Job: carry the horn of a micro servo and turn its position sensor. 50,000 a year. On the output axis; z in mm from the frame face.
- Driving pinion, 4.5 toward +x: PBT-GF30, 8 teeth, module 0.3, 20°, shift +0.4, tip Ø3.2, z 3.45 to 6.2. Ratio 2.75:1.
- Cover: bearing bore Ø4.04, z 6.15 to 8.2, in a Ø5 boss; surrounding room Ø7.2, ceiling z 7.0.
- Stop shoulders: underside z 6.25, near faces 70° either side of +x. Travel 90° each way.
- Sensor shaft: Ø1.5, end z 6.35; flat 0.5 from the axis, facing +x at mid-travel, above z 4.7. No play in rotation.
- Thrust pedestal: z 3.6, radius 1.7.
- Horn: underside z 8.5; socket 2.5 deep, 15 teeth, Ø3.9/3.5. Its 1.7 self-tapping screw, 4.5 long, bears at z 12.
- Stall: 0.05 N m, up to 10.6 N sideways at z 13.7.

One moulding in PA6-GF30 combines wheel, journal, spline and stop, so nothing can slip between horn and sensor. The 22-tooth wheel, 2.35 mm thick, carries 15 N at stall, about 61 MPa at the pinion's roots.

- The 4.0 mm journal leaves 0.04 mm of play in the cover.
- A 40° lug stands opposite the pinion, where no tooth ever meshes. It rises to z 6.85 and meets the shoulders at 90° each way.
- The sensor's seat is round at its mouth, where the sideways load bears, and flatted above. Two small ribs are crushed by 0.05 mm against the shaft's flat and remove the play.
- The seat ends at z 6.5. The gear therefore lands on the pedestal before it can press on the shaft's end.
- The 1.45 mm screw pilot stops 0.45 mm above that seat and takes 3.5 mm of the screw.
- The gate is sunk under the wheel on the pinion's side, so the weld line falls at the lug.

The model, in build123d:

```python
"""Output gear."""

from math import acos, cos, degrees, pi, radians, sin, tan
from build123d import *

STAGES = [(0.15, 10, 26, 1.91, 4.12), (0.18, 12, 38, 2.67, 7.06), (0.18, 12, 38, 2.67, 7.06), (0.25, 9, 27, 2.93, 7.04), (0.3, 8, 22, 3.2, 6.94)]
PRESSURE_ANGLE, SHIFT, BACKLASH = 20, 0.4, 0.02  # pinions are shifted out and wheels in; the bores' play adds to the backlash
WHEEL_ROOT = 0.9
TIP_CLEARANCE = 0.25
CENTRES = [module * (pinion + wheel) / 2 for module, pinion, wheel, *_ in STAGES]
END_PLAY = 0.2
OUTPUT_WHEEL = (3.7, 6.05)
LEAD_IN = 0.1
LEAD_IN_DEPTH = 0.3
SLIP_PLAY = 0.01
GATE_POCKET_D = 0.9
GATE_POCKET_DEPTH = 0.3
GATE_R = {1: 1.0, 2: 2.0, 3: 1.8, 4: 2.0, "output": 2.1}
JOURNAL_D = 4.0
SPLINE_D, SPLINE_ROOT, SPLINE_TEETH, SPLINE_DEPTH = 3.9, 3.5, 15, 2.5  # sub-micro servo spline, 15 teeth
LUG_HALF = 20
LUG_R = (2.6, 3.48)
LUG_Z = 6.85
POT_SHAFT_D = 1.5
POT_FLAT = 0.5
POT_FLAT_Z = 4.7
POT_SEAT_Z = 6.5
CRUSH_RIB_D, CRUSH_RIB_PITCH, CRUSH = 0.3, 0.6, 0.05  # two ribs bite the flat, so that the sensor has no play
HORN_Z, HORN_ANGLE = 8.5, 90
HUB_HEIGHT = 3.5
HORN_HOLE = 1.8
HORN_SCREW_LENGTH = 4.5
HORN_SCREW_PITCH = 0.55
HORN_SCREW_PILOT = 1.45
UP = (Align.CENTER, Align.CENTER, Align.MIN)
DOWN = (Align.CENTER, Align.CENTER, Align.MAX)


def level(z):
    return Plane.XY.offset(z)


def polar(radius, angle):
    return radius * cos(radians(angle)), radius * sin(radians(angle))


def sector(inner, outer, start, end):
    with BuildSketch(mode=Mode.PRIVATE) as outline:
        with BuildLine():
            for radius in (inner, outer):
                ThreePointArc(polar(radius, start), polar(radius, (start + end) / 2), polar(radius, end))
            for angle in (start, end):
                Line(polar(inner, angle), polar(outer, angle))
        make_face()
    return outline.sketch


def gear_outline(module, teeth, shift, tip_r, root_r, root_gap):
    """Involute teeth that flare into round roots, one tooth on +x."""
    alpha = radians(PRESSURE_ANGLE)
    base_r = module * teeth / 2 * cos(alpha)
    foot_r, flank_r, step = root_r + module / 4, max(base_r, root_r + module / 2), 360 / teeth
    foot = step / 2 - degrees(root_gap * module / 2 / foot_r)
    radii = [flank_r + (tip_r - flank_r) * (k / 4) ** 1.5 for k in range(5)]

    def half(radius):
        slope = acos(min(base_r / radius, 1))
        return degrees((pi / 2 + 2 * shift * tan(alpha) - BACKLASH / module / 2) / teeth + tan(alpha) - alpha - tan(slope) + slope)

    with BuildSketch(mode=Mode.PRIVATE) as outline:
        with BuildLine():
            for k in range(teeth):
                at = k * step
                for side in (-1, 1):
                    flank = [polar(r, at + side * half(r)) for r in radii]
                    Line(polar(foot_r, at + side * foot), flank[0])
                    ThreePointArc(*flank[:3])
                    ThreePointArc(*flank[2:])
                Line(polar(tip_r, at - half(tip_r)), polar(tip_r, at + half(tip_r)))
                ThreePointArc(polar(foot_r, at + foot), polar(root_r, at + step / 2), polar(foot_r, at + step - foot))
        make_face()
    return outline.sketch


def wheel_outline(stage):
    module, _, teeth, mate_d, tip_d = STAGES[stage]
    return gear_outline(module, teeth, -SHIFT, tip_d / 2, CENTRES[stage] - mate_d / 2 - TIP_CLEARANCE * module, WHEEL_ROOT)


def spline_outline(play=0.0, turn=0):
    step = 360 / SPLINE_TEETH
    tooth = [(SPLINE_ROOT, -0.4), (SPLINE_D, -0.12), (SPLINE_D, 0.12), (SPLINE_ROOT, 0.4)]
    with BuildSketch(mode=Mode.PRIVATE) as outline:
        Polygon(*(polar((d + play) / 2, turn + (k + f) * step) for k in range(SPLINE_TEETH) for d, f in tooth), align=None)
    return outline.sketch


def sensor_seat():
    with BuildSketch(mode=Mode.PRIVATE) as outline:
        Circle((POT_SHAFT_D + SLIP_PLAY) / 2)
        with Locations((POT_FLAT + SLIP_PLAY + POT_SHAFT_D / 2, 0)):
            Rectangle(POT_SHAFT_D, 2 * POT_SHAFT_D, mode=Mode.SUBTRACT)
        with Locations((POT_FLAT - CRUSH + CRUSH_RIB_D / 2, 0)), GridLocations(0, CRUSH_RIB_PITCH, 1, 2):
            Circle(CRUSH_RIB_D / 2, mode=Mode.SUBTRACT)
    return outline.sketch


low, high = OUTPUT_WHEEL
journal_z, top = HORN_Z - LEAD_IN, HORN_Z + SPLINE_DEPTH
with BuildPart() as gear:
    extrude(level(low) * wheel_outline(4), high - low, dir=(0, 0, 1))
    with Locations((0, 0, high)):
        Cylinder(JOURNAL_D / 2, journal_z - high, align=UP)
    # stop lug, on the side that never meshes
    extrude(level(low) * sector(*LUG_R, 180 - LUG_HALF, 180 + LUG_HALF), LUG_Z - low, dir=(0, 0, 1))
    extrude(level(journal_z) * spline_outline(turn=HORN_ANGLE), top - journal_z)
    # lead-in of the spline, and the screw's pilot
    with BuildSketch(Plane.XZ):
        Polygon((SPLINE_ROOT / 2 - LEAD_IN, top), (JOURNAL_D / 2, top - LEAD_IN_DEPTH), (JOURNAL_D / 2, top), align=None)
    revolve(axis=Axis.Z, mode=Mode.SUBTRACT)
    with Locations((0, 0, top)):
        Cylinder(HORN_SCREW_PILOT / 2, HORN_SCREW_LENGTH - (HUB_HEIGHT - SPLINE_DEPTH) + HORN_SCREW_PITCH, align=DOWN, mode=Mode.SUBTRACT)
        Cone(HORN_SCREW_PILOT / 2, HORN_HOLE / 2, LEAD_IN_DEPTH, align=DOWN, mode=Mode.SUBTRACT)
    with Locations((GATE_R["output"], 0, low)):
        Cylinder(GATE_POCKET_D / 2, GATE_POCKET_DEPTH, align=UP, mode=Mode.SUBTRACT)
    # Seat of the sensor shaft: round at its mouth, where the horn's load bears, and flatted above.
    # It is deep enough that a push on the horn goes through the pedestal into the deck
    seat_r, step_z = (POT_SHAFT_D + SLIP_PLAY) / 2, POT_FLAT_Z + END_PLAY / 2
    extrude(level(low) * sensor_seat(), POT_SEAT_Z - low, mode=Mode.SUBTRACT)
    with Locations((0, 0, low)):
        Cylinder(seat_r, step_z - low, align=UP, mode=Mode.SUBTRACT)
        Cone(seat_r + LEAD_IN, seat_r, LEAD_IN_DEPTH, align=UP, mode=Mode.SUBTRACT)
    with Locations((0, 0, step_z)):
        Cone(seat_r, POT_FLAT - LEAD_IN, LEAD_IN_DEPTH, align=UP, mode=Mode.SUBTRACT)

result = gear.part
```
